This piece is the middle of a planetary gearhead's oil-filled casing and the fixed ring of its output stage. 800 a year. Heights in mm from its motor-side face.

- Motor side: a housing of diameter 148 seats at 0 with a 130 spigot 6 long that carries an O-ring, held by eight M6 screws on 139, first at 20°.
- Rear tapered bearing: cup 130 x 18, back at 29.5, about 15 kN radial. Its cage stands 2 beyond the back; a puller must reach the cup.
- Output side: a housing of diameter 171 seats at 30.5, with a 146 H6 bore and eighteen M5 threads on 158 from 0°. A 5 mm dowel stands 12 proud on the same circle at 90°. Nothing may pass 67.
- Four planets: 35 teeth, module 1.25, 12° left-hand, centres at radius 35.78, teeth from 34.5 to 66.5.
- Teeth carry 894 N m, reversing; another 206 N m arrives from the motor side.
- The maker cannot nitride or grind internal teeth.

The planets reach a pitch diameter of 2 x 35.78 + 44.73 = 116.3 mm, which makes 91 left-hand teeth.

Nitriding is ruled out, and quenched teeth would warp and need grinding. I therefore use 42CrMo4 tube, already tempered, and shape the teeth in it. No heat treatment distorts them afterwards. Their roots are rounded to 0.44 mm because the load reverses. The 122 mm bore below the teeth is wider than their roots, so the tool runs out freely, and it leaves the cup's back exposed for a puller.

The spigot fits the 146 bore with 0.015 mm of interference over its first 10 mm only; beyond that it is relieved to 145.5, so it is easy to draw home. Pilot and cup seat are ground true to the teeth. An O-ring groove in the pilot keeps the oil in.

A 170 mm band takes the eighteen M5 screws from outside, with their heads in 9 mm counterbores. The waist below it is 148 mm, which leaves those heads open to a key.

The model, in CadQuery:

```python
"""Ring gear housing. It stands on z = 0, its motor-side face; the heights in the constants count from the motor's face, 97.5 mm lower."""

import math
import cadquery as cq

Z_SEAM = 128  # output housing to ring gear housing
Z_JOINT = 97.5  # ring gear housing to input housing
Z_FRONT = 169  # back of the front cup
Z_REAR = 127  # back of the rear cup
CAGE_ROOM = 5  # from the back of each cup to the planets' teeth, as the bearing's cage stands out there
Z_RING = Z_FRONT - CAGE_ROOM  # top of the output ring teeth
EDGE = 0.5  # usual edge break
PILOT_FIT = 0.015  # mean interference of each short pilot that centres a ring gear, H6/m5: the screws draw it home
MAIN_SEAT = 0.04  # interference of the main bearings' cones and cups
DOWEL_PLAY = 0.2
DRILL_POINT = 140
HELIX, PRESSURE_ANGLE = 12, 20
ROOT_RADIUS = 0.35  # at the roots of the teeth, as a share of the module
OUTPUT_RING = (1.25, 91, -HELIX)  # module, teeth, helix: + is right-handed
Z_OUTPUT, LEAD_IN = Z_REAR + CAGE_ROOM, 1


def pitch_d(gear):
    module, count, helix = gear
    return module * count / math.cos(math.radians(helix))


def tip_d(gear):
    return pitch_d(gear) - 2 * gear[0]


def twist(gear, rise):
    """Degrees by which the teeth wind over that height."""
    return math.degrees(2 * rise * math.tan(math.radians(gear[2])) / pitch_d(gear))


def circle(diameter, count, start=0):
    """Evenly spaced points on a pitch circle."""
    angles = [math.radians(start + 360 * k / count) for k in range(count)]
    return [(diameter / 2 * math.cos(a), diameter / 2 * math.sin(a)) for a in angles]


REAR_BEARING_D = 130  # 32919
REAR_ABUTMENT = 122
UPPER_O_RING = (142, 2)
SQUEEZE, GROOVE_WIDTH = 0.2, 1.4  # as shares of the cord
RING_DOWEL = (5, 20)
CLEARANCE = {4: 4.5, 5: 5.5, 6: 6.6, 8: 9}  # ISO 273, medium
SPIGOT_D = 146
RING_CIRCLE = 158  # the ring screws go in from outside, under the band, and hold 2100 N m by friction at the seam
RING_SCREWS, RING_DOWELS = circle(RING_CIRCLE, 18), circle(RING_CIRCLE, 1, 90)
BAND_D, BAND_R, WAIST_D, Z_WAIST = 170, 8, 148, 106
RING_PILOT_L, RING_RELIEF_D = 10, SPIGOT_D - 0.5  # the spigot fits only next to the seam
RING_COUNTERBORE_D, Z_RING_SCREW = 9, 114
# holes tapped or reamed to depth in a drilled one: diameter, depth, drill, reach, countersink
RING_DOWEL_SOCKET = (RING_DOWEL[0] + DOWEL_PLAY, 13, RING_DOWEL[0] + DOWEL_PLAY, 13, 6.2)
Z_TEETH = Z_OUTPUT - 1
HOUSING_THREAD, HOUSING_CIRCLE, HOUSING_START = (6, 12, 5, 15, 0), 139, 20
HOUSING_SCREWS = circle(HOUSING_CIRCLE, 8, HOUSING_START)
# corners of the turned outlines: diameter, z, chamfer, radius
RING_OUTSIDE = [
    (WAIST_D, Z_JOINT, 0.3, 0),
    (WAIST_D, Z_WAIST, 0, 0),
    (BAND_D, Z_WAIST, 0, BAND_R),
    (BAND_D, Z_SEAM, 0.3, 0),
    (SPIGOT_D + PILOT_FIT, Z_SEAM, 0, 0.8),
    (SPIGOT_D + PILOT_FIT, Z_SEAM + RING_PILOT_L, 0, 0),
    (RING_RELIEF_D, Z_SEAM + RING_PILOT_L + 1.5, 0, 0),
    (RING_RELIEF_D, Z_RING, 1, 0),
]
RING_BORE = [
    (REAR_BEARING_D - MAIN_SEAT, Z_JOINT, EDGE, 0),
    (REAR_BEARING_D - MAIN_SEAT, Z_REAR, 0, 0.8),
    (REAR_ABUTMENT, Z_REAR, 0, 0),
    (REAR_ABUTMENT, Z_TEETH, 0, 0),
    (tip_d(OUTPUT_RING), Z_TEETH, 0, 0),
    (tip_d(OUTPUT_RING), Z_RING, LEAD_IN, 0),
]
GLAND_LIP, GLAND_FLOOR = SPIGOT_D + PILOT_FIT, SPIGOT_D - 2 * UPPER_O_RING[1] * (1 - SQUEEZE)  # diameters
Z_GLAND, GLAND_WIDTH = Z_SEAM + 2, UPPER_O_RING[1] * GROOVE_WIDTH  # its lower flank, and its width


def section(outside, bore):
    """Half the section of a turned piece, with its lower face at z = 0."""
    base = outside[0][1]
    corners = outside + bore[::-1]
    points = [(d / 2, z - base) for d, z, _, _ in corners]
    sketch = cq.Sketch().polygon(points + points[:1])
    for (_, _, chamfer, radius), (x, y) in zip(corners, points):
        corner = cq.selectors.NearestToPointSelector((x, y, 0))
        if chamfer:
            sketch = sketch.reset().vertices(corner).chamfer(chamfer)
        elif radius:
            sketch = sketch.reset().vertices(corner).fillet(radius)
    return sketch.reset()


def cutter(hole):
    """What a blind hole takes away, with its mouth at z = 0 and its drill point below."""
    d, depth, drill, reach, sink = hole
    point = drill / 2 / math.tan(math.radians(DRILL_POINT / 2))
    down = cq.Vector(0, 0, -1)
    tool = (
        cq.Workplane("XY").circle(d / 2).extrude(-depth)
        .union(cq.Workplane("XY").circle(drill / 2).extrude(-reach))
        .union(cq.Workplane(obj=cq.Solid.makeCone(drill / 2, 0, point, cq.Vector(0, 0, -reach), down)))
    )
    if sink:
        tool = tool.union(cq.Workplane(obj=cq.Solid.makeCone(sink / 2, 0, sink / 2, cq.Vector(0, 0, 0), down)))
    return tool


def flank(gear):
    """One side of a gap of an internal gear: points along the involute, then the middle and the end of the fillet at its root."""
    module, count, helix = gear
    radius = pitch_d(gear) / 2
    pressure = math.atan(math.tan(math.radians(PRESSURE_ANGLE)) / math.cos(math.radians(helix)))
    base = radius * math.cos(pressure)
    half = math.pi / 2 / count + math.tan(pressure) - pressure
    low, high = [math.sqrt((r / base) ** 2 - 1) for r in (radius - 1.25 * module, radius + 1.25 * module)]
    fillet = ROOT_RADIUS * module

    def at(roll, inset=0):
        """Point of the involute, or one set into the gap along its normal."""
        angle, reach = half - roll, base * roll - inset
        return cq.Vector(base * math.cos(angle) - reach * math.sin(angle), base * math.sin(angle) + reach * math.cos(angle), 0)

    root, end = at(high).x, high
    for _ in range(10):  # Newton's method finds the roll at which the fillet meets the involute
        end -= (at(end, fillet).x - (root - fillet)) / ((base * end - fillet) * math.cos(half - end))
    centre, outward = at(end, fillet), cq.Vector(fillet, 0, 0)
    side = [at(low + (end - low) * k / 5) for k in range(6)]
    middle = centre + (side[-1] - centre + outward).normalized() * fillet
    return side, middle, centre + outward


def teeth(gear, z, height, turned=0):
    """A toothed prism from z upward, wound to the helix, with a tooth on +x before it is turned. Its tips stand over the blank."""
    count = gear[1]
    step = 360 / count
    side, middle, end = flank(gear)
    across = lambda p: cq.Vector(p.x, -p.y, 0)
    r, angle = side[0].Length, math.radians(step) - math.atan2(side[0].y, side[0].x)
    tooth = [
        cq.Edge.makeSpline([across(p) for p in side]),
        cq.Edge.makeThreePointArc(across(side[-1]), across(middle), across(end)),
        cq.Edge.makeLine(across(end), end),
        cq.Edge.makeThreePointArc(end, middle, side[-1]),
        cq.Edge.makeSpline(side[::-1]),
        cq.Edge.makeLine(side[0], cq.Vector(r * math.cos(angle), r * math.sin(angle), 0)),
    ]
    outline = cq.Wire.assembleEdges(
        [edge.rotate(cq.Vector(0, 0, 0), cq.Vector(0, 0, 1), turned + k * step) for k in range(count) for edge in tooth]
    )
    return cq.Workplane(obj=outline).toPending().twistExtrude(height, twist(gear, height), clean=False).translate((0, 0, z))


def gap_angle(gear, z):
    """Where a gap of the ring lies at that height, so that a tooth stands behind the first planet."""
    return 180 / gear[1] + twist(gear, z - Z_OUTPUT)


# The teeth are cut in the tempered steel and never quenched, so they stay true and tough; they see 590 MPa on the flank.
base = Z_JOINT
ring = cq.Workplane("XZ").placeSketch(section(RING_OUTSIDE, RING_BORE)).revolve(360, (0, 0, 0), (0, 1, 0))
ring = ring.cut(
    cq.Workplane("XY", origin=(0, 0, Z_GLAND - base))
    .circle(GLAND_LIP / 2).circle(GLAND_FLOOR / 2).extrude(GLAND_WIDTH)
)
ring = ring.cut(cq.Workplane("XY").pushPoints(RING_SCREWS).circle(CLEARANCE[5] / 2).extrude(Z_SEAM - base))
ring = ring.cut(cq.Workplane("XY").pushPoints(RING_SCREWS).circle(RING_COUNTERBORE_D / 2).extrude(Z_RING_SCREW - base))

socket = cutter(RING_DOWEL_SOCKET).val()
ring = ring.cut(
    cq.Workplane("XY", origin=(0, 0, Z_SEAM - base)).pushPoints(RING_DOWELS).eachpoint(lambda loc: socket.moved(loc))
)
thread = cutter(HOUSING_THREAD).rotate((0, 0, 0), (1, 0, 0), 180).val()
ring = ring.cut(cq.Workplane("XY").pushPoints(HOUSING_SCREWS).eachpoint(lambda loc: thread.moved(loc)))

ring = ring.cut(teeth(OUTPUT_RING, Z_TEETH - 1 - base, Z_RING - Z_TEETH + 2, gap_angle(OUTPUT_RING, Z_TEETH - 1)))

result = ring
```
